Encloses a tilt motor and its driver board against dust and splashes. Lengths run from the ledge of the motor's mounting plate.
- Plate: 60 mm square ledge with a raised centring cross, 55.7 mm wide and 6 mm high. It has M3 threads 3 mm up, in its lower and one upright side.
- Motor: 42.3 mm square, starting at 6 mm; with brake and encoder it ends at 63 mm. Leads up to 5 mm thick run beside it.
- Far end: a 60 mm square cap with a 6 mm deep, 55.7 mm wide cross inside, and M3 threads 3 mm in, on the same two sides.
- The cap carries a 54 mm square board on 4 mm spacers. Board and plugs stand 8.6 mm high and need some 6 mm for their wires.
- The cover is drawn off lengthwise for service. 50 a year.

Plate and cap are both 60 mm square, so the cover is a length of square 6063 tube, 60 x 60 x 2 mm. It needs sawing, drilling and a little milling. Folded sheet would have a seam to seal.

The 2 mm wall leaves 56 mm inside. That fits the 55.7 mm crosses with 0.15 mm a side, takes the 54 mm board, and leaves nearly 7 mm beside the motor for the 5 mm leads.

Those are nominal sizes. Extruded tube may be 0.4 mm off in width alone, which leaves 55.6 mm and won't go over the crosses. Where the inside measures under 56 mm, its flats are milled to that, 7 mm deep at both ends. Square aluminium tube mostly comes with sharp corners; these are rounded to the 3 mm drawn, to match plate and cap.

The contents add up to the length: 63 mm to the end of the encoder, 6.4 mm for wires, 8.6 mm for board and plugs, 4 mm for spacers and 6 mm for the cap's cross. That makes 88 mm.

Four 3.4 mm holes, 3 mm from the ends, lie on the lower and one upright side and meet the M3 threads. Both ends are plain, so the cover slides off over the motor once its screws are out, the cap is off and the board is unplugged.

Dry end joints wouldn't keep out dust and splashes. The screws pull sideways, not endwise, and their holes leave 0.2 mm of play either way. At the corners the crosses are cut away, so nothing stands behind such a gap. So each end is fitted on a 1 mm bead of non-setting sealant, laid all round on the plate's ledge and round the cap's cross. Spread over the 2 mm wall, the bead fills a gap of nearly 0.4 mm. The cover can still be drawn off for service; the old sealant is then wiped away and a new bead laid.

The part in build123d (millimetres):

```python
"""Motor cover. x runs along the motor's shaft, the pitch axis, and z is up; the plate's ledge lies at x = 90."""

from functools import cache
from build123d import *

CLEARANCE = {3: 3.4, 4: 4.5, 5: 5.5, 6: 6.6}
CASE = 60
CASE_R = 3
CASE_WALL = 2
CASE_RIGHT = 180
MOTOR_FLANGE = 90
MOTOR_X = 96
CAP_T = 2
CAP_SPIGOT = 6
X, Y, Z = Vector(1, 0, 0), Vector(0, 1, 0), Vector(0, 0, 1)
DOWN = (Align.CENTER, Align.CENTER, Align.MAX)


def at(point, z=Z, x=None):
    """A place whose z points out of the face that it lies on."""
    return Location(Plane(Vector(point), x_dir=x, z_dir=z))


def drilled(places, d, depth):
    with Locations(*places):
        Cylinder(d / 2, depth, align=DOWN, mode=Mode.SUBTRACT)


def rounded(width, height, r, plane=Plane.XY, middle=(0, 0)):
    with BuildSketch(plane) as face:
        with Locations(middle):
            RectangleRounded(width, height, r)
    return face.sketch


def across(x):
    """The plane across the pitch axis at x; its own axes are y and z."""
    return Plane.YZ.offset(x)


def case_outline(x):
    return rounded(CASE, CASE, CASE_R, across(x))


def cover_holes(x, ways=(Z, -Z)):
    """Screws through the wall of a square cover."""
    return [at(X * x + way * CASE / 2, way) for way in ways]


MOTOR_COVER_X, CAP_X = (MOTOR_FLANGE + MOTOR_X) / 2, CAP_T + CAP_SPIGOT / 2
RIGHT_COVER_WAYS = (-Z, Y)  # the lower and one upright side
MOTOR_COVER_HOLES, RIGHT_CAP_HOLES = (cover_holes(x, RIGHT_COVER_WAYS) for x in (MOTOR_COVER_X, CASE_RIGHT - CAP_X))


def square_cover(start, end, holes):
    with BuildPart() as cover:
        extrude(case_outline(start), amount=end - start)
        extrude(rounded(CASE - 2 * CASE_WALL, CASE - 2 * CASE_WALL, CASE_R - CASE_WALL, across(start)), amount=end - start, mode=Mode.SUBTRACT)
        for places, m in holes:
            drilled(places, CLEARANCE[m], CASE_WALL)
    return cover.part


MOTOR_COVER = (MOTOR_FLANGE, CASE_RIGHT - CAP_T, [(MOTOR_COVER_HOLES + RIGHT_CAP_HOLES, 3)])  # both ends sit on non-setting sealant, which is not drawn


@cache
def make_motor_cover():
    return square_cover(*MOTOR_COVER)


result = make_motor_cover()
```
